A 36 kg spraying drone stands on four legs that lean inwards by 20.5° from its skids to its hub, and it must take landings at 1 m/s without a bent leg. Measured up the leg from the skid's axis, the lower fitting has an 18.2 mm socket from 12 to 36 mm, the hub's fitting has an 18 mm clamped bore from 409 to 444 mm, and the tank's clamp, also 18 mm in bore, grips at 256 mm, as does a battery socket's at 393 mm on the front legs. At rest with a full tank, whose load sits towards the back, each rear leg carries about 140 N from the ground; the aircraft's empty mass is tight, mud and spray chemicals are normal, and 8,000 legs are used a year.

Round bores in line ask for a plain round tube, sawn to length: 432 mm, which fills both sockets. What remains to be chosen is the alloy and the wall.

Leaning at 20.5°, a rear leg sees 140 N x sin 20.5° = 49 N across it. If the tank's clamp gave no support, that would bend it with 49 N x 409 mm = 20 N m at the hub's fitting. A 1 mm wall has a section modulus of 215 mm³, so the stress at rest is 93 MPa.

7075-T6 yields near 480 MPa and so bears about five times that load. 6061-T6 would bear about three times, and would store about a third of the energy before staying bent. 7075 corrodes more readily than 6061, so against mud and spray the tube is anodised after sawing. The thin wall keeps the leg at 65 g. Whether it springs back from 1 m/s has to be shown by a drop test.

The part in CadQuery (millimetres):

```python
"""Leg, drawn up along z from its lower end, which lies 12 mm up the leg from the skid's axis."""

import math
import cadquery as cq

ARM_Z = 481  # the arms' axes above the floor
HUB_GAP = 0.2  # the hub's lower half begins this far below the arms' axes
TRAY_STEPS = ((-HUB_GAP, 0), (-18, 0.4), (-44, 12))  # height, inset
TRAY_Z = TRAY_STEPS[-1][0]
LEG_D = 18
LEG_WALL = 1
SPLAY = 20.5
PAD_D = 29
SKID_Z = PAD_D / 2
LEG_TOP = (ARM_Z + TRAY_Z - SKID_Z) / math.cos(math.radians(SPLAY))  # where a leg's axis meets the hub
LEG_FROM, LEG_SHORT = 12, 7
d = LEG_D
wall = LEG_WALL
length = round(LEG_TOP - LEG_SHORT - LEG_FROM)

result = cq.Workplane("XY").circle(d / 2).circle(d / 2 - wall).extrude(length)
```
